Turning hub between a robot's deck and its arm. Datum: slew axis, z = 0 on the deck's top face, y forward.

- Bearing: inner ring 80 bore, z -13 to -3. A ring with four M3 screws on a 66 circle clamps it from below.
- Servo below: horn face at z -47.3, boss 10 × 1.5, six M3 threads 6 deep on an 18 circle. Its screws can be reached only from above.
- Turret plate above: 6 thick, underside at z 19, bore 36.5, four M4 screws at (±17, ±28.5), two 4 mm dowels at (±33, 0), 16 long, of which 8 stand above the hub. The arm's cradle, of 2 mm sheet, lies on the plate over the same dowels and covers the bore.
- Seal: V-ring for shafts of 83 to 88, 9 high, its lip on the deck.
- Three cables of 8, 5 and 5 pass up at (0, -30.5); their plugs need a 16 mm hole, which a push-in seal then closes round the cables. Below z -16 they roll round the axis, so stay within 50 diameter there.
- Loads: 10.4 N m overturning, 10 N m drive torque, ±120°.
- Wet above the deck. 40 a year.

Bearing seat, servo centring and turret face must run true to one another, so the hub is one turned piece. Aluminium 6061-T6 keeps it light, and anodising protects it above the deck.

- The seat is 80.01, a light press in the ring. Above it, a shoulder of 86 stops the ring and carries the V-ring. The seat is 9.7 long and ends at z -12.7. A bearing ring may be 0.15 narrower than its nominal 10, and on a seat of 10 the clamp ring would then stop on the hub and leave it loose. With 9.7, even the narrowest ring keeps the clamp ring 0.15 clear of the hub.
- A lip of 104 at z 9 backs the V-ring and sheds water past it.
- The stem is 36 in diameter, which leaves the cables their room. Its 26 bore lets screws and key down to a 5 mm floor on the horn; M3 heads on the 18 circle reach out to 23.5.
- The 16 mm duct leaves only 1.5 of wall under the bearing seat. The ring around it supports that short stretch.
- Four M4 screws, 33 from the axis, hold 4 × 2 kN × 0.15 × 33 mm = 40 N m by friction, four times the drive's peak. The dowels only place the turret.

CAD program (CadQuery, mm):

```python
"""Slew hub. Here z counts from the ground: the deck's top face, the brief's z = 0, is at 305."""

import cadquery as cq

CLEAR = {2: 2.4, 2.5: 2.9, 3: 3.4, 4: 4.5, 5: 5.5, 6: 6.6, 8: 9}
SEAT = 0.01  # the interference of a bearing in its metal seat
washer_t = 0.8
deck_z = 305
deck_t = 3
slew_bearing = (80, 100, 10)
slew_top = deck_z - deck_t
slew_seat = slew_top - slew_bearing[2]
slew_face = slew_seat + 0.3  # the hub ends short of the bearing, whose ring may be 0.15 narrow, so that the clamp ring always meets the bearing first
slew_low = 278
slew_plate_t = 2
slew_gap = 20
slew_plate_z = slew_low - slew_gap - slew_plate_t
flex_t = 0.5
flex_z = slew_plate_z - washer_t - flex_t
slew_shoulder, slew_lip, slew_neck, slew_stem, slew_bore = 86, 104, 84, 36, 26
slew_floor, slew_spigot = 5, 4
v_ring_h = 9
ring_pcd = 66
ring_thread = 9
slew_thread = 12
duct_r, duct_d = 30.5, 16  # the duct passes the leads' plugs
turret_z, turret_t = 330, 6
turret_screws = [(x, y) for x in (-17, 17) for y in (-28.5, 28.5)]  # beside the cradle, so that the whole arm lifts off
turret_dowels, turret_dowel = [(-33, 0), (33, 0)], (4, 16)
horn_h, horn_boss, horn_pcd, horn_screws = 3, 10, 18, 6
boss_play = 0.1
slew_horn_z = flex_z + horn_h
sheet_t = 2


def turned(*profile):
    """Revolves a profile of diameters and heights about z."""
    return cq.Workplane("XZ").polyline([(d / 2, z) for d, z in profile]).close().revolve(360, (0, 0, 0), (0, 1, 0))


def level(z):
    return cq.Workplane("XY", origin=(0, 0, z))


slew_hub_top, slew_lip_z = turret_z - turret_t, (deck_z + v_ring_h, deck_z + v_ring_h + 3)
turret_dowel_z = turret_z + sheet_t - turret_dowel[1]

seat, top, floor = slew_bearing[0] + SEAT, slew_hub_top + slew_spigot, slew_horn_z + slew_floor
hub = turned((horn_boss + boss_play, slew_horn_z), (slew_stem - 1, slew_horn_z), (slew_stem, slew_horn_z + 0.5), (slew_stem, slew_face), (seat - 1, slew_face), (seat, slew_face + 0.5), (seat, slew_top), (slew_shoulder, slew_top),
             (slew_shoulder, slew_lip_z[0]), (slew_lip, slew_lip_z[0]), (slew_lip, slew_lip_z[1]), (slew_neck, slew_lip_z[1]), (slew_neck, slew_hub_top), (slew_stem, slew_hub_top), (slew_stem, top - 0.5),
             (slew_stem - 1, top), (slew_bore, top), (slew_bore, floor), (horn_boss + boss_play, floor))

# duct, dowels and screws from the turret's seat
hub = (
    hub.copyWorkplane(level(slew_hub_top))
    .pushPoints([(0, -duct_r)])
    .hole(duct_d, slew_hub_top - slew_seat)
    .pushPoints(turret_dowels)
    .hole(turret_dowel[0] - SEAT, slew_hub_top - turret_dowel_z + 0.5)
    .pushPoints(turret_screws)
    .hole(4, slew_thread)
)

# drill points of the dowel holes
point = cq.Solid.makeCone(0, 1.9, 1.1)
points = level(turret_dowel_z - 0.5 - 1.1).pushPoints(turret_dowels).eachpoint(lambda loc: point.moved(loc), True)
hub = hub.cut(points)

# the horn's screws
hub = (
    hub.copyWorkplane(level(floor))
    .polarArray(horn_pcd / 2, 180 / horn_screws, 360, horn_screws)
    .hole(CLEAR[3], slew_floor)
)

# the clamp ring's screws, from below
hub = (
    hub.copyWorkplane(level(slew_face))
    .polarArray(ring_pcd / 2, 45, 360, 4)
    .circle(3 / 2)
    .cutBlind(ring_thread)
)

result = hub
```
